Owners open this cover by hand to empty a robot vacuum cleaner, and it must seal the air path when shut. Millimetres from floor and body axis, y forward.
- Recess in the shell: floor z 56.5, deck z 60, 159.6 wide, front y 22.8, rear R93.8, corners R13.8 front and R17.8 rear. A finger hollow 26 wide lies behind it.
- Two openings under the deck's front edge: x ±33, 10.7 wide, reaching forward to y 25.7, roof z 58.2.
- Two rear edges to grip under: R93.25, z 49.2, 26° either side of the rear, in slots 9.5 wide.
- Dust bin mouth, inside: (58.4, 19.4), (-33.4, 19.4), (-33.4, -9.7), (-58.4, -30.7), (±58.4, -68.4). Its corners are R8.4, but the second, third and fourth are R4.4, R6.6 and R5.4; its rim is at z 56.3.
- Foam seal just inside that mouth: 3.15 wide, top z 54.5, to be squeezed by 1; it pushes back with about 4 N.
- Opened daily, without tools; 200,000 a year.

Sealing and easy opening pull against each other, so the lid hooks in at the front and snaps at the rear. It is moulded in ABS, which is stiff enough for the cover and springy enough for the catches.

A lip about 1.1 mm thick at its edge follows the bin's mouth down to z 53.5 and squeezes the foam by 1 mm. Two front tabs, 10 mm wide, slip under the deck.

The rear catches are arms 10 mm long and 1.2 mm thick, freed from the lid's edge. Each must bend 0.6 mm to pass its edge: 1.5 x 1.2 x 0.6 / 10² = 1.1% strain, which suits daily use. Their noses slope both ways, so a pull on the rear finger tab releases them. I estimate that the pair holds 12 N, three times the foam's push; this needs testing.

The top is 1.8 mm thick and ends level with the deck.

The part in build123d (millimetres):

```python
"""Lid."""

import math
from build123d import *

WALL = 1.8  # shell, base and lid
DRAFT = 1.0
FINE_DRAFT = 0.5  # the lid's edge and the lip's inside
STEP_DRAFT = 3.0  # the hollow under the top
BODY_R = 112.5
TOP_Z = 60
SUNK_Z = 56.5
UNDER_DECK_Z = TOP_Z - WALL
LID_W = 158
LID_FRONT = 22
LID_R = 93
LID_FRONT_CORNER, LID_REAR_CORNER = 13, 17
LID_TAB_X, LID_TAB_W = 33, 10
CATCH_ANGLE, CATCH_W, CATCH_T, CATCH_GRIP = 26, 9, 1.2, 0.6  # 10 long, 1.1% strain; the two hold 12 N
CATCH_SEAT_R, CATCH_Z = LID_R + 0.25, 49.2  # the edge of the shell's rib that a catch springs under
CATCH_NOSE_Z = CATCH_Z - 1.1
WELL_X, WELL_FRONT, WELL_REAR = 60, 21, -70
WELL_STEP_X, WELL_STEP_Y = -35, (-9, -30)
WELL_CORNERS = [(WELL_X, WELL_FRONT, 10), (WELL_STEP_X, WELL_FRONT, 6), (WELL_STEP_X, WELL_STEP_Y[0], 5),
                (-WELL_X, WELL_STEP_Y[1], 7), (-WELL_X, WELL_REAR, 10), (WELL_X, WELL_REAR, 10)]
BIN_WALL = 1.6
SCROLL_TOP_Z = 48.5
CLOTH_T = 0.5
FRAME_T = 2.5
FRAME_TOP_Z = SCROLL_TOP_Z + CLOTH_T + FRAME_T
GASKET_T = 3
GASKET_SQUEEZE = 1
CUT = Mode.SUBTRACT


def drafted(outline, start, end, draft=DRAFT, mode=Mode.ADD):
    """Extrudes an outline from one height to another; it narrows toward the end by the draft."""
    solids, neutral = [], Plane((0, 0, start), z_dir=(0, 0, end - start))
    for face in outline.faces():
        solid = Solid.extrude(face.moved(Location((0, 0, start))), (0, 0, end - start))
        walls = [wall for wall in solid.faces() if abs(wall.normal_at().Z) < 0.5]
        solids.append(solid.draft(walls, neutral, draft) if draft else solid)
    return add(solids, mode=mode)


def patch(at, length, width, corner=0.0, rotation=0):
    """A rectangle about a point, with rounded corners if asked."""
    with BuildSketch(mode=Mode.PRIVATE) as outline:
        with Locations(Location(at, rotation)):
            if corner >= min(length, width) / 2:
                SlotOverall(length, width)
            elif corner:
                RectangleRounded(length, width, corner)
            else:
                Rectangle(length, width)
    return outline.sketch


def disc(at, radius, seam=90):
    with BuildSketch(mode=Mode.PRIVATE) as outline:
        with Locations(Location(at, seam)):
            Circle(radius)
    return outline.sketch


def grown(corners, by):
    """The (x, y, radius) corners of a counter-clockwise polygon, grown or shrunk evenly."""
    points, moved = [Vector(c[:2]) for c in corners], []
    for k, point in enumerate(points):
        before, after = (point - points[k - 1]).normalized(), (points[(k + 1) % len(points)] - point).normalized()
        point += (before + after).cross(Vector(0, 0, 1)) * (by / (1 + before.dot(after)))
        moved.append((point.X, point.Y, corners[k][2] + math.copysign(1, before.cross(after).Z) * by))
    return moved


def rounded_polygon(corners):
    """A polygon of (x, y) or (x, y, radius) corners."""
    with BuildSketch(mode=Mode.PRIVATE) as outline:
        Polygon(*[c[:2] for c in corners], align=None)
        for x, y, *radius in corners:
            if radius and radius[0] > 0:
                fillet(outline.vertices().sort_by_distance((x, y, 0))[0], radius[0])
    return outline.sketch


def lid_outline(grow=0.0):
    with BuildSketch(mode=Mode.PRIVATE) as outline:
        add(disc((0, 0), LID_R + grow))
        with Locations((0, LID_FRONT + grow)):
            Rectangle(LID_W + 2 * grow, 2 * BODY_R, align=(Align.CENTER, Align.MAX), mode=Mode.INTERSECT)
        fillet(outline.vertices().group_by(Axis.Y)[0], LID_REAR_CORNER + grow)
        fillet(outline.vertices().group_by(Axis.Y)[-1], LID_FRONT_CORNER + grow)
    return outline.sketch


def well_outline(grow=0.0):
    return rounded_polygon(grown(WELL_CORNERS, grow))


def catch_places():
    """The lid's two rear catches; local +x points outward."""
    return [Rot(0, 0, -90 + side * CATCH_ANGLE) for side in (-1, 1)]


with BuildPart() as lid:
    drafted(lid_outline(), SUNK_Z, TOP_Z, FINE_DRAFT)
    fillet(lid.edges().group_by(Axis.Z)[-1], 0.7)
    drafted(lid_outline(-1.3), SUNK_Z, UNDER_DECK_Z, STEP_DRAFT, CUT)
    # sealing lip: it enters the bin's mouth, squeezes the gasket and holds the filter down
    with BuildPart():
        drafted(well_outline(-BIN_WALL - 0.1), UNDER_DECK_Z, FRAME_TOP_Z + GASKET_T - GASKET_SQUEEZE, 2)
        drafted(well_outline(-BIN_WALL - 1.3), FRAME_TOP_Z - 1, UNDER_DECK_Z, FINE_DRAFT, CUT)
    for side in (-1, 1):
        drafted(patch((side * LID_TAB_X, LID_FRONT + 1.2), LID_TAB_W, 4.4, 0.8), SUNK_Z, UNDER_DECK_Z - 0.15, 0)
    # rear catches: arms freed from the lid's edge, with a nose that ramps both ways
    back, nose = LID_R - CATCH_T, CATCH_SEAT_R + CATCH_GRIP
    for place in catch_places():
        drafted(place * patch((LID_R, 0), 5, CATCH_W + 3), SUNK_Z - 1, UNDER_DECK_Z, 0, CUT)
        section = rounded_polygon([(back, UNDER_DECK_Z), (back + 0.25, CATCH_NOSE_Z - 1.6), (LID_R, CATCH_NOSE_Z - 1.6), (nose, CATCH_NOSE_Z - 0.2),
                                   (nose, CATCH_NOSE_Z + 0.2), (CATCH_SEAT_R - 0.12, CATCH_Z + 0.15), (LID_R + 0.03, UNDER_DECK_Z)])
        arm = extrude((Plane.XZ * section).faces(), CATCH_W, both=True, mode=Mode.PRIVATE)
        sides = drafted(patch((LID_R, 0), 9, CATCH_W), UNDER_DECK_Z, CATCH_NOSE_Z - 2, DRAFT, Mode.PRIVATE)
        add(place * (arm & sides))
    # finger tab
    with BuildSketch(Plane.XY.offset(SUNK_Z + 1)):
        with Locations((0, -LID_R + 11.5)):
            Circle(14)
        Circle(LID_R - 0.6, mode=CUT)
    extrude(amount=1.4)

result = lid.part
```
